- The middle piece of a universal joint, between two forked yokes set crosswise.
- Both joint axes cross at its centre, at 90°.
- Each yoke's ears have inner faces 52 apart. From each ear a 15 mm pin points inward.
- Each pin runs in a needle bearing: cup 21 diameter and 10 long, to be pressed in, with a thrust washer set 28 across that stands 5 proud between block and ear.
- A felt ring, 38 outside, lies round each washer set and seals against the ear.
- Load: 5.4 kN at peak, push or pull, passed from one pair of pins to the other. The joint swings up to 40° about each axis.
- Some dust; greased for life. 1,200 a year.

The ears set the width: 52 less two washer sets of 5 leaves 42. I make it 41.9, so the joint has 0.1 mm of end play in all.

That size only just suffices inside. The cups start 10.95 from the centre, and those of the crossing axis reach 10.5 sideways, so they pass by 0.45. It also leaves a full face under the 38 mm felt.

Two through bores of 21 cross at the centre. Boring right through keeps opposite bearings in line, and 0.4 mm chamfers lead the cups in. At peak each cup carries 2.7 kN, or 2,700 / (21 × 10) = 13 MPa on the bore, with 10 mm of wall round it.

C45 square bar is milled, then both bores are reamed for the press fit. Four edges are rounded to 2, and the block is blackened, which barely changes its size.

CAD program (CadQuery, mm):

```python
"""Joint block."""

import cadquery as cq

EAR_IN = 26
FIT = 0.05
NEEDLE_D = 21
THRUST_T = 5
BLOCK, BLOCK_CORNER = 2 * (EAR_IN - THRUST_T - FIT), 2

block = cq.Workplane("XY").box(BLOCK, BLOCK, BLOCK).edges("|X").fillet(BLOCK_CORNER)
for plane in ("YZ", "XZ"):
    block = block.cut(cq.Workplane(plane).circle(NEEDLE_D / 2).extrude(BLOCK, both=True))

result = (
    block.edges("%CIRCLE")
    .filter(lambda e: abs(e.radius() - NEEDLE_D / 2) < 0.01)
    .chamfer(0.4)
)
```
